An ivory wall switch, 100,000 a year, needs the front half of its case, at most 55 mm square and able to survive a 1 m fall. With heights from the case's back and widths about its centre, it surrounds a 41.4 × 41 mm block of tipping keys with their face at 13 mm, and holds a carrier whose 40 mm square deck ends at 8.6 mm and whose 42.4 mm brim ends at 7.4 mm; four carrier lugs, 4 mm wide, at the sides 10 mm above and below centre, catch in front of 8.6 mm. The rear cover's 46 mm rim ends at 4.65 mm, its lip (44.3 mm outside, 43 mm inside) at 5.45 mm, and its spring arms, 8 mm wide at the top and 11 mm at the bottom, catch at 8.6 mm, 20.1 mm from centre, with 1.5 mm free beside each for holding the halves together; a 2.5 mm blade must reach the lower arm at 6.8 mm.

Everything hangs on one ledge. It lies between 7.4 and 8.6 mm with a clear width of 40.2 mm: the carrier's brim bears on its back, and lugs and arms catch on its front. The opening above is 42 mm at the face, which leaves the ledge 0.8 mm wide.

The frame is injection moulded in ivory ABS. Every step behind the ledge widens toward the back with 1° of draft, so the core pulls straight out. Only the 3 × 1 mm slot for the blade needs a small slide.

Four keepers beside the arms reach back to 3.4 mm, 2 mm behind the end of the cover's lip and 0.1 mm inside it. They stop the frame from bowing outward off the barbs in a fall.

Outside, a 44 mm collar, 1.0 mm thick at the face, rises from a shoulder that is crowned by 1.2 mm. The shoulder has a small notch at top centre.

CAD program (FreeCAD, mm):

```python
"""Front frame."""

import math

import FreeCAD as App
import Part
from FreeCAD import Vector

SIZE, DEPTH, CORNER_R, EDGE_R = 46, 13, 1.6, 0.2
SEAM_Z = 4.8
WALL = 1.2
SIDE_WALL = 1.5
RIB = 0.95
ROOT_R = 0.3
PLAY, CLEAR, LEAD_IN = 0.2, 0.3, 0.5
DRAFT = 1
INSIDE = SIZE - 2 * SIDE_WALL
BOARD_T = 0.8
BOARD_Z = 5.4
DECK = 40
ROOM_H = 1.2
CARRIER_Z, DECK_H = BOARD_Z + BOARD_T, ROOM_H + WALL
DECK_Z = CARRIER_Z + DECK_H
COLLAR, COLLAR_R, OPENING, OPENING_R = 44, 0.7, 42, 1.4
SHOULDER_Z, CROWN = 8.5, 1.2
NOTCH_W, NOTCH_H, NOTCH_DEPTH = 4.5, 0.9, 0.8
LEDGE, LEDGE_Z, REBATE, LIP_H, KEEPER_Z = DECK + PLAY, DECK_Z - WALL, 44.5, 0.8, 3.4
SLOT_W, SLOT_H, SLOT_Z = 3, 1, 6.8  # for a 2.5 blade, too small for a fingernail
FRAME_STEPS = [(LEDGE, DECK_Z), (INSIDE, LEDGE_Z), (REBATE, SEAM_Z + LIP_H)]  # clear width up to z
HOOK_W = 8
LATCH_W = 11
HOOKS = [(90, HOOK_W), (-90, LATCH_W)]  # turn about z, width


def rounded_square(size, radius, z):
    """The outline of a rounded square at height z."""
    c = size / 2 - radius
    arcs = [
        Part.makeCircle(radius, Vector(x * c, y * c, z), Vector(0, 0, 1), start, start + 90)
        for x, y, start in ((1, 1, 0), (-1, 1, 90), (-1, -1, 180), (1, -1, 270))
    ]
    edges = []
    for arc, following in zip(arcs, arcs[1:] + arcs[:1]):
        edges += [arc, Part.makeLine(arc.Vertexes[-1].Point, following.Vertexes[0].Point)]
    return Part.Wire(edges)


def drafted_square(size, radius, start, end, angle=DRAFT):
    """A rounded square that has its size at z = start and narrows toward z = end."""
    inset = abs(end - start) * math.tan(math.radians(angle))
    outlines = [rounded_square(size, radius, start), rounded_square(size - 2 * inset, radius - inset, end)]
    return Part.makeLoft(outlines, True, True)


def level(body, z):
    """The largest flat face at height z."""
    flat = [
        f for f in body.Faces
        if isinstance(f.Surface, Part.Plane)
        and abs(f.Surface.Axis.z) > 0.9999
        and abs(f.CenterOfMass.z - z) < 0.01
    ]
    return max(flat, key=lambda f: f.Area)


def centred_box(length, width, height, centre):
    """A box about its centre."""
    return Part.makeBox(length, width, height, centre - Vector(length / 2, width / 2, height / 2))


def tooth(outline, width, angle=DRAFT):
    """A keeper with that outline in x and z, which has its width at the first corner"""
    xs, zs = zip(*outline)
    low, high = min(zs), max(zs)
    low_half, high_half = (
        width / 2 - (z - outline[0][1]) * math.tan(math.radians(angle)) for z in (low, high)
    )
    points = [Vector(x, -width, z) for x, z in outline]
    prism = Part.Face(Part.makePolygon(points + points[:1])).extrude(Vector(0, 2 * width, 0))
    points = [
        Vector(min(xs) - 1, y, z)
        for y, z in ((-low_half, low), (low_half, low), (high_half, high), (-high_half, high))
    ]
    flanks = Part.Face(Part.makePolygon(points + points[:1])).extrude(Vector(max(xs) - min(xs) + 2, 0, 0))
    return prism.common(flanks)


frame = drafted_square(SIZE, CORNER_R, SEAM_Z, DEPTH)

# Crowned shoulder
left, right = Vector(-SIZE, -SIZE / 2, SHOULDER_Z), Vector(-SIZE, SIZE / 2, SHOULDER_Z)
arc = Part.Arc(left, Vector(-SIZE, 0, SHOULDER_Z + CROWN), right).toShape()
lines = Part.makePolygon([right, Vector(-SIZE, SIZE / 2, DEPTH), Vector(-SIZE, -SIZE / 2, DEPTH), left])
crown = Part.Face(Part.Wire([arc] + lines.Edges)).extrude(Vector(2 * SIZE, 0, 0))
frame = frame.cut(crown)

# Collar round the rockers
frame = frame.fuse(drafted_square(COLLAR, COLLAR_R, DEPTH, SHOULDER_Z, -DRAFT)).removeSplitter()
rounded = [f for f in frame.Faces if isinstance(f.Surface, Part.Cylinder)] + [level(frame, DEPTH)]
frame = frame.makeFillet(EDGE_R, [e for f in rounded for e in f.Edges])
frame = frame.cut(drafted_square(OPENING, OPENING_R, DEPTH, DECK_Z))

# Notch at top centre
frame = frame.cut(centred_box(NOTCH_W, 2 * NOTCH_H, 2 * NOTCH_DEPTH, Vector(0, SIZE / 2, SHOULDER_Z)))

# Ledge for the hooks, room for the carrier's brim and rebate for the cover's lip, with their lead-ins
for width, z in FRAME_STEPS:
    frame = frame.cut(drafted_square(width, COLLAR_R, z, SEAM_Z, -DRAFT))
    frame = frame.makeFillet(ROOT_R, level(frame, z).OuterWire.Edges)
for z, lead in ((LEDGE_Z, LEAD_IN), (SEAM_Z, LEAD_IN / 2)):
    flat = level(frame, z)
    inner = [w for w in flat.Wires if not w.isSame(flat.OuterWire)][0]
    frame = frame.makeChamfer(lead, inner.Edges)

# Slot in the underside for the blade that presses the latch
frame = frame.cut(
    centred_box(SLOT_W, SIDE_WALL + 2 * CLEAR, SLOT_H, Vector(0, -(SIZE + INSIDE) / 4, SLOT_Z))
)

# Keepers reach behind the cover's lip, so that the frame can't bow off a hook; they also key the carrier
face, root, rebate = (INSIDE - LEDGE - PLAY) / 2, LEDGE_Z + LEAD_IN, SEAM_Z + LIP_H
keeper = tooth([(CLEAR, root), (face - RIB, KEEPER_Z), (face - LEAD_IN, KEEPER_Z), (face, SEAM_Z), (face, rebate),
                (face + PLAY, rebate), (face + PLAY, root)], RIB, -DRAFT / 2)
keepers = []
for turn, width in HOOKS:
    for side in (-1, 1):
        y = side * (width + 2 * CLEAR + RIB) / 2
        keepers.append(
            keeper.translated(Vector(LEDGE / 2, y, 0)).rotated(Vector(0, 0, 0), Vector(0, 0, 1), turn)
        )
frame = frame.multiFuse(keepers).removeSplitter()

result = frame
Part.show(result)
```
